Background: this part closes the top of a racing aircraft's pod and frames its battery hatch. Measure X aft from the nose and Z up from the glued joint with the lower half, in mm.
- Wing roots meet its sides at half widths of 56 (X 62), 39 (X 174) and 22 (X 243); the nose ends near X 20 to 27, a 1.2 thick tail cowl begins at X 240.
- The hatch spans X 34 to 200.5, 88 wide in front and 50 behind, underside at Z 22. It has a front tongue 28 × 4, 6 long, and two 5 × 2 magnets at X 196, Y ±11.
- A battery 105 × 34 lifts out from X 36; two screw heads at X 172, Y ±9.5 need fingers.
- Plywood fittings end at Z 16. Two of them, frames 2 thick at Y ±14.6, run on into the tail and reach Z 8 behind X 232. At X 228 each frame holds a servo socket, 10.4 along X and up to Z 3.9, whose plug comes in from the wing. An antenna 9.6 across rises at X 209.
- Wing tubes of 6 and 8 cross on Z 0 at X 156 and 212; wing tongues, 18 × 2, lie on Z 0 at X 172.
- Knocks, sun; 5,000 a year.

The opening takes most of the top away, so what remains must flex and not crack. Expanded polypropylene does, and steam moulding forms all seats at once.

The hatch rests on a ledge at Z 22 with 0.2 mm of gap round it there; the drafts of seat and hatch open the gap upward, to 0.9 mm at the skin in front. The ledge is 6 mm deep, down to a flat ceiling at Z 16 that is glued to the plywood. The opening runs from X 36.5 to 190: the battery lifts out once it has slid back a little, and fingers reach the screw heads. Cavity and core shut on each other there, so no trimming is needed.

The slot for the hatch's tongue is open downward into the bay. It therefore draws with the core and needs no slide. The magnets sit in 2 mm pockets behind the opening. An opening to X 191.5 would leave only 1.9 mm of foam between itself and each pocket, less than the 3 mm or so that fills in the mould. The opening therefore ends at X 190, which leaves 3.4 mm; the battery and fingers still have room.

The tongues pass through a slot with 0.5 mm of play at the sides and above, so that they don't press on this foam. The antenna's hole is 10.5 mm at its foot and widens upward with the draft. If it were round all the way up, it would leave a web of only 2.4 mm at the skin between itself and the hatch's seat, and moulded foam needs about 3 mm to fill. Above Z 22 the hole is therefore a slot, 11 mm wide at its floor and open forward into the seat, so that no web is left.

CAD program (build123d, mm):

```python
"""Deck shell."""

import math
from bisect import bisect
from functools import cache
from itertools import accumulate
from build123d import *

RIGHT, LEFT = 1, -1
UPPER, LOWER = 1, -1
SIDES = (RIGHT, LEFT)
FOAM_DRAFT = 1.5
GLUE = 0.1  # bond line
WALL = 1.2  # moulded plastic shells
PLY = 2
NOSE_X, TAIL_X = 4.5, 298
POD = [
    (NOSE_X, 36, -10, 19, 3.5),
    (10, 47, -18.5, 27, 3.5),
    (26, 53.5, -25, 33, 3.5),
    (62, 56, -28.5, 37.5, 3.5),
    (108, 52, -29, 38, 3.4),
    (174, 39, -26.5, 34, 3),
    (243, 22, -23, 27.5, 2.4),
    (268, 19.3, -20.5, 24.5, 2.3),
    (TAIL_X, 17.7, -18, 21, 2.2),
]
NOSE_SEAM_X, NOSE_SEAM_BOW, NOSE_SEAM_HALF = 26.5, 6, 27
TAIL_SEAM_X, TAIL_SEAM_BOW, TAIL_SEAM_HALF = 240.5, 5.5, 22
BAY = [(12, 43, -21, 26, 4.5), (55, 50, -23, 28, 4.5), (105, 47.5, -23, 28, 4.5), (150, 39, -22, 27, 4), (200, 26.5, -20, 25, 3), (243, 16.5, -17, 21, 2.5), (268, 13.8, -15, 19, 2.4)]
CEILING_Z = 16
SPIGOT_END_X = 254
VENT_NOTCH_L = 10
PRONG_Z = -12
HATCH = [(34, 44), (113, 43), (200.5, 25)]  # X, half width
HATCH_OPENING = [(36.5, 40.5), (112, 39.5), (190, 23.5)]  # leaves 3.4 of foam before the magnets' pockets
HATCH_Z = 22
HATCH_GAP = 0.2
HATCH_TONGUE_L, HATCH_TONGUE_W, HATCH_TONGUE_T = 6, 28, 4
MAGNET_D, MAGNET_T, MAGNET_X, MAGNET_Y = 5, 2, 196, (-11, 11)  # about 5 N a pair
JOINERS = [(156, 6, 200), (212, 8, 400)]  # X, diameter, length
LOCK_X = 172
TONGUE_W = 18
TONGUE_PLAY = 0.5
LEAD_X_AT_ROOT = 228
PLUG_W = 7.8
PLUG_T = 2.6
SHROUD_WALL = 1.2
SHROUD_PLAY = 0.1
FRAME_Y = 14.6
FRAME_TAPER_X = (205, 232)
FRAME_END_H = 16
ANTENNA_X = 209
ANTENNA_HOLE_D = 10.5
ANTENNA_SLOT_W = 11  # at the height of the hatch's seat, where the hole has widened to 10.9
FRAME_OUTER_Y = FRAME_Y + PLY / 2


def tan(degrees):
    return math.tan(math.radians(degrees))


def fair(rows, at):
    """The row at any first value, on smooth curves that pass through the rows and never overshoot them."""
    rates = [[(v - u) / (b[0] - a[0]) for u, v in zip(a, b)] for a, b in zip(rows, rows[1:])]
    slopes = [rates[0], *([2 * p * q / (p + q) if p * q > 0 else 0 for p, q in zip(a, b)] for a, b in zip(rates, rates[1:])), rates[-1]]
    k = min(max(bisect([row[0] for row in rows], at) - 1, 0), len(rows) - 2)
    step = rows[k + 1][0] - rows[k][0]
    t = (at - rows[k][0]) / step
    return [(1 + 2 * t) * (1 - t) ** 2 * a + t * (1 - t) ** 2 * step * p + t * t * (3 - 2 * t) * b + t * t * (t - 1) * step * q
            for a, b, p, q in zip(rows[k], rows[k + 1], slopes[k], slopes[k + 1])][1:]


def spaced(start, end, count):
    return [start + (end - start) * k / (count - 1) for k in range(count)]


def pod_row(x):
    """Half width, belly, crown and fullness at X. Faired over the root of the distance, which rounds the nose."""
    return fair([(math.sqrt(row[0] - NOSE_X), *row[1:]) for row in POD], math.sqrt(x - NOSE_X))


def arch(x, half, foot, top, fullness):
    """Half of a section across X, from side to side at the height foot. Its flanks lean in by the foam's draft."""
    lean, turns = tan(FOAM_DRAFT) * abs(top - foot), spaced(0, math.pi, 401)
    rises = [0, *(math.sin(t) ** (2 / fullness) for t in turns[1:-1]), 0]
    fine = [Vector(x, (half - lean * r) * math.copysign(abs(math.cos(t)) ** (2 / fullness), math.cos(t)), foot + (top - foot) * r) for t, r in zip(turns, rises)]
    run = [0, *accumulate((b - a).length for a, b in zip(fine, fine[1:]))]
    spots = [(bisect(run, s) - 1, s) for s in spaced(0, run[-1], 17)[1:-1]]
    points = [fine[0], *(fine[i] + (fine[i + 1] - fine[i]) * ((s - run[i]) / (run[i + 1] - run[i])) for i, s in spots), fine[-1]]
    ways = [Vector(0, -lean, way * (top - foot)).normalized() * (run[-1] / 16) for way in (1, -1)]
    return Edge.make_spline(points, ways, parameters=list(range(17)), scale=False)


def half_body(row_at, stations, side, wall=0.0):
    """The upper or lower half of a body, lofted through its rows. It runs on past the glued joint at Z = 0, where it is split."""
    foot, sections = -side * (2 if wall else 1), []
    for x in stations:
        half, belly, crown, fullness = row_at(x)
        half, top = half - wall + tan(FOAM_DRAFT) * abs(foot), (crown if side == UPPER else belly) - side * wall
        sections.append(Wire([arch(x, half, foot, top, fullness), Edge.make_line((x, -half, foot), (x, half, foot))]))
    return Solid.make_loft(sections)


@cache
def pod_skin(side):
    return half_body(pod_row, spaced(16, TAIL_X, 30), side)


def both_sides(points):
    """A closed outline from its right half."""
    return [*((x, -y) for x, y in points), *points[::-1]]


def drafted(outline, start, end, draft=FOAM_DRAFT):
    """An outline in plan, raised or sunk from the height start to end. It narrows on the way."""
    face = outline.face().translate((0, 0, start))
    with BuildPart() as prism:
        extrude(face if face.normal_at().Z * (end - start) > 0 else -face, amount=abs(end - start), taper=draft)
    return prism.part


def pocket(x, y, length, width, mouth, floor, radius=0.0, draft=FOAM_DRAFT):
    """A drafted pocket or post between two heights, length by width at its floor."""
    grow = abs(floor - mouth) * tan(draft)
    with BuildPart() as prism:
        with BuildSketch(Plane((x, y, mouth), x_dir=(1, 0, 0), z_dir=(0, 0, floor - mouth))):
            if radius:
                RectangleRounded(length + 2 * grow, width + 2 * grow, radius + grow)
            else:
                Rectangle(length + 2 * grow, width + 2 * grow)
        extrude(amount=abs(floor - mouth), taper=draft)
    return prism.part


def bore(x, y, diameter, mouth, floor, draft=FOAM_DRAFT):
    """A drafted round hole or boss between two heights, with its diameter at the floor."""
    depth = abs(floor - mouth)
    return Solid.make_cone(diameter / 2 + depth * tan(draft), diameter / 2, depth, Plane((x, y, mouth), z_dir=(0, 0, floor - mouth)))


def rod(start, end, diameter):
    return Solid.make_cylinder(diameter / 2, (Vector(end) - Vector(start)).length, Plane(start, z_dir=Vector(end) - Vector(start)))


def plan(points, radius, grow=0.0):
    """A rounded outline that is symmetric about the centre plane."""
    with BuildSketch() as outline:
        Polygon(*both_sides(points), align=None)
        fillet(outline.vertices(), radius)
        if grow:
            offset(amount=grow)
    return outline.sketch


def nose_seam():
    """The plan of the foam shells: from the bowed seam of the nose to that of the tail."""
    turn = (NOSE_SEAM_X - NOSE_SEAM_BOW / 3, NOSE_SEAM_HALF * 2 / 3)
    with BuildSketch() as outline:
        with BuildLine():
            for side in SIDES:
                TangentArc((NOSE_SEAM_X, side * NOSE_SEAM_HALF), (turn[0], side * turn[1]), tangent=(0, -side))
                Polyline((NOSE_SEAM_X, side * NOSE_SEAM_HALF), (NOSE_SEAM_X, side * 70), (TAIL_SEAM_X - 20, side * 70), (TAIL_SEAM_X - 20, side * 40), tail_seam_end(side))
            ThreePointArc(turn, (NOSE_SEAM_X - NOSE_SEAM_BOW, 0), (turn[0], -turn[1]))
            ThreePointArc(tail_seam_end(RIGHT), (TAIL_SEAM_X, 0), tail_seam_end(LEFT))
        make_face()
    return outline.sketch


def tail_seam_end(side):
    """Where the arc of the tail seam ends, clear of the pod."""
    radius, y = (TAIL_SEAM_HALF**2 + TAIL_SEAM_BOW**2) / (2 * TAIL_SEAM_BOW), TAIL_SEAM_HALF + 6
    return TAIL_SEAM_X + radius - math.sqrt(radius**2 - y**2), side * y


@cache
def between_seams(side):
    return drafted(nose_seam(), 0, side * 45)


def tail_inside(side, wall):
    return half_body(pod_row, spaced(TAIL_SEAM_X - 5, TAIL_X, 8), side, wall)


def bay(side):
    return half_body(lambda x: fair(BAY, x), spaced(BAY[0][0], BAY[-1][0], 20), side)


def shell_blank(side):
    """A foam shell's outside, with the spigot for the tail."""
    spigot = tail_inside(side, WALL + GLUE) & pocket(SPIGOT_END_X - 30, 0, 58, 60, 0, side * 35)
    if side == LOWER:
        spigot -= pocket(SPIGOT_END_X, 0, 2 * VENT_NOTCH_L - 1, 60, -30, PRONG_Z)
    return (pod_skin(side) & between_seams(side)) + spigot


def joiner_ways():
    return [rod((x, -65, 0), (x, 65, 0), diameter + GLUE) for x, diameter, _ in JOINERS]


def tail_beds(side):
    """A shell's room for the frames, and for the root sockets that pass through them."""
    shroud = SHROUD_WALL + SHROUD_PLAY + GLUE
    return [pocket(SPIGOT_END_X, 0, 2 * (SPIGOT_END_X - FRAME_TAPER_X[1]) + 10, 2 * (FRAME_OUTER_Y + GLUE), -side, side * (FRAME_END_H / 2 + GLUE)),
            pocket(LEAD_X_AT_ROOT, 0, PLUG_W + 2 * shroud, 70, -side, PLUG_T + shroud if side == UPPER else -shroud)]


@cache
def deck_outside():
    top = 45
    with BuildPart() as deck:
        add(shell_blank(UPPER))
        add(drafted(plan(HATCH, 10, HATCH_GAP + (top - HATCH_Z) * tan(FOAM_DRAFT)), top, HATCH_Z), mode=Mode.SUBTRACT)
        add([bore(MAGNET_X, y, MAGNET_D + GLUE, HATCH_Z + 1, HATCH_Z - MAGNET_T) for y in MAGNET_Y], mode=Mode.SUBTRACT)
        # Above the seat's floor the antenna's hole is a slot, open into the seat, so that no thin web stands between them
        add(pocket(HATCH[-1][0], 0, 2 * (ANTENNA_X - HATCH[-1][0]) + ANTENNA_SLOT_W, ANTENNA_SLOT_W, top, HATCH_Z, 5), mode=Mode.SUBTRACT)
        add(bore(ANTENNA_X, 0, ANTENNA_HOLE_D, HATCH_Z + 1, CEILING_Z - 1), mode=Mode.SUBTRACT)
    return deck.part


@cache
def deck_rooms():
    return [
        bay(UPPER).split(Plane.XY.offset(CEILING_Z), Keep.BOTTOM),
        drafted(plan(HATCH_OPENING, 6, (HATCH_Z - 9) * tan(FOAM_DRAFT)), 10, HATCH_Z + 1),
        pocket(HATCH[0][0], 0, 2 * HATCH_TONGUE_L + 2, HATCH_TONGUE_W + 1, 10, HATCH_Z + HATCH_TONGUE_T + HATCH_GAP, 2),
        pocket(LOCK_X, 0, TONGUE_W + 2 * TONGUE_PLAY, 100, -1, PLY + TONGUE_PLAY),
        *tail_beds(UPPER),
        *joiner_ways(),
    ]


with BuildPart() as deck:
    add(deck_outside())
    for room in deck_rooms():
        add(room, mode=Mode.SUBTRACT)

result = deck.part
```
